- Holds the screw that pushes a servo motor along its slots to tighten a toothed belt.
- Datum: top of a 12 mm aluminium plate, midway between two M5 threads at x = ±15.
- The motor's side face is at y = -18. Its flange is 8 thick and lies on the plate; the motor must move up to 2 either way.
- The bearing housing's flange begins at y = 43, and a spanner must reach the screw from that side.
- The pushing screw is an M5 x 35 hexagon bolt with a lock nut.
- Belt load: 7.1 N m at a pitch radius of 23.9, about 300 N. The belt runs under the plate, with its middle 28 below the datum.
- Vibration up to 6000 rpm; dry.
- 40 a year.

With about 300 N to hold, a small milled block of 6061 is ample, and forty a year come easily from plate. It is 44 x 12 x 14, with two 5.5 holes at ±15 for M5 screws into the plate.

The pushing thread lies 6 above the plate. There the bolt meets the edge of the motor's flange, which is 8 thick. The belt pulls 34 lower, so 300 N × 34 mm, about 10 N m, tries to tip the motor, and its 2.7 kg, 40 from the tipping edge, hold back only 1 N m. The motor's four screws must therefore stay snug while the belt is tightened, so that the flange slides and does not lift. A higher bolt would tip it more. The low line also spares the block: 300 N × 6 mm, held by screws 6 from the tipping edge, is about 150 N for each screw.

The M5 thread runs through all 12 mm, more than twice its diameter, which suits aluminium and repeated setting. The block's faces lie at y = ±6, so the motor has 12 of room on one side, and bolt head and lock nut are free on the other.

The model, in OpenSCAD:

```openscad
// Jack block. Its screw pushes the motor along the slots until the belt is tight.

$fn = 96;

CLEAR_M5 = 5.5;
JACK_W = 44;
JACK_L = 12;
JACK_H = 14;
JACK_Z = 6;
JACK_SCREW = 15;
JACK_TAP = 5;
JACK_R = 2;
eps = 0.01;

// A block centred on the z axis, with its upright edges rounded.
module slab(w, l, h, radius) {
    linear_extrude(h)
        offset(r = radius)
            square([w - 2 * radius, l - 2 * radius], center = true);
}

difference() {
    slab(JACK_W, JACK_L, JACK_H, JACK_R);

    for (x = [-JACK_SCREW, JACK_SCREW])
        translate([x, 0, -eps])
            cylinder(d = CLEAR_M5, h = JACK_H + 2 * eps);

    translate([0, 0, JACK_Z])
        rotate([90, 0, 0])
            cylinder(d = JACK_TAP, h = JACK_L + 2 * eps, center = true);
}
```
